Two small gearmotors turn and pan the camera head of a pipe crawler. Each needs a pinion on its shaft; one design should serve both.

- Driven gears: brass, 60 teeth, module 0.5, 20° pressure angle, 20 mm from the motor shaft; at least 3.5 mm wide.
- Shafts: 3 mm with a flat 0.5 mm deep. On the shorter shaft the flat is only 3.3 mm long and runs to the tip.
- Torque: 0.39 N m at most, when the driven gear's clutch slips; both directions.
- Speed: up to 25 rpm.
- Greased, in dry gas.
- Yearly need: 300.

The 20 mm centre distance with a 60-tooth gear gives 20 teeth, a 3:1 reduction.

The face is 3.2 mm wide, so the whole pinion sits on the shorter shaft's 3.3 mm flat. At the slip torque the tooth force is 0.39 / 0.005 = 78 N and the root stress about 78 / (3.2 × 0.5 × 0.32) = 152 MPa. That rules out plastic. Each pinion tooth also meshes three times as often as a tooth of the brass gear, so I choose the harder stainless 303, turned and hobbed.

There is no room for a hub with a set screw. The bore is D-shaped, 0.04 mm over the shaft's size, and glued: the flat takes the torque, and the glue keeps the pinion from creeping off. Nearly 2.9 mm of metal remains between bore and tooth root.

The model, in build123d:

```python
"""Head pinion."""

from math import acos, cos, degrees, pi, radians, sin, tan
from build123d import *

UP = (0, 0, 1)
CUT = Mode.SUBTRACT
GLUE = 0.04
ROLL_MOTOR = dict(d=16, length=40, pilot=6, shaft=3, out=12, thread=2, circle=11, angles=(0, 180))
SHAFT_FLAT = 0.5
HEAD_M = 0.5
HEAD_PINION = 20
HEAD_GEAR_W = 3.2


def polar(r, angle, centre=(0, 0)):
    return centre[0] + r * cos(radians(angle)), centre[1] + r * sin(radians(angle))


def rounded(a0, a1, b0, b1, r=0):
    with BuildSketch() as sketch:
        with Locations(((a0 + a1) / 2, (b0 + b1) / 2)):
            RectangleRounded(abs(a1 - a0), abs(b1 - b0), r) if r else Rectangle(abs(a1 - a0), abs(b1 - b0))
    return sketch.sketch


def upright(sketch, z0, z1, mode=Mode.ADD):
    extrude(Plane.XY.offset(min(z0, z1)) * sketch, abs(z1 - z0), dir=UP, mode=mode)


def backlash(module):
    return 0.08 * module


def flank(module, teeth):
    """Radii and half angles of an involute tooth of 20 degrees: root, start of the flank, middle, tip."""
    pitch, pressure = module * teeth / 2, radians(20)
    base, root, tip = pitch * cos(pressure), pitch - 1.25 * module, pitch + module
    involute = lambda r: tan(acos(min(base / r, 1))) - acos(min(base / r, 1))
    half = lambda r: degrees((pi * module / 2 - backlash(module)) / (2 * pitch) + involute(pitch) - involute(r))
    start = max(base, root + 0.25 * module)
    return [(root, half(start) + degrees(0.2 * module / root))] + [(r, half(r)) for r in (start, (start + tip) / 2 - 0.1 * module, tip)]


def tooth_edges(module, teeth, angle):
    points = [polar(r, angle - half) for r, half in flank(module, teeth)] + [polar(r, angle + half) for r, half in flank(module, teeth)[::-1]]
    return [Edge.make_line(*points[:2]), Edge.make_three_point_arc(*points[1:4]),
            Edge.make_three_point_arc(points[3], polar(module * (teeth / 2 + 1), angle), points[4]),
            Edge.make_three_point_arc(*points[4:7]), Edge.make_line(*points[6:])]


def gear(module, teeth):
    """A spur gear's outline, with a tooth on +x."""
    (root, half), step, edges = flank(module, teeth)[0], 360 / teeth, []
    for k in range(teeth):
        edges += tooth_edges(module, teeth, k * step)
        edges.append(Edge.make_three_point_arc(*(polar(root, k * step + a) for a in (half, step / 2, step - half))))
    return Face(Wire(edges))


def flatted_bore(shaft):
    """The hole for a motor's shaft, with its flat on +x."""
    with BuildSketch() as sketch:
        Circle((shaft + GLUE) / 2)
        add(rounded((shaft + GLUE) / 2 - SHAFT_FLAT, shaft, -shaft, shaft), mode=CUT)
    return sketch.sketch


module = HEAD_M
teeth = HEAD_PINION
width = HEAD_GEAR_W
motor = ROLL_MOTOR

with BuildPart() as wheel:
    upright(gear(module, teeth), 0, width)
    upright(flatted_bore(motor["shaft"]), 0, width, CUT)

result = wheel.part
```
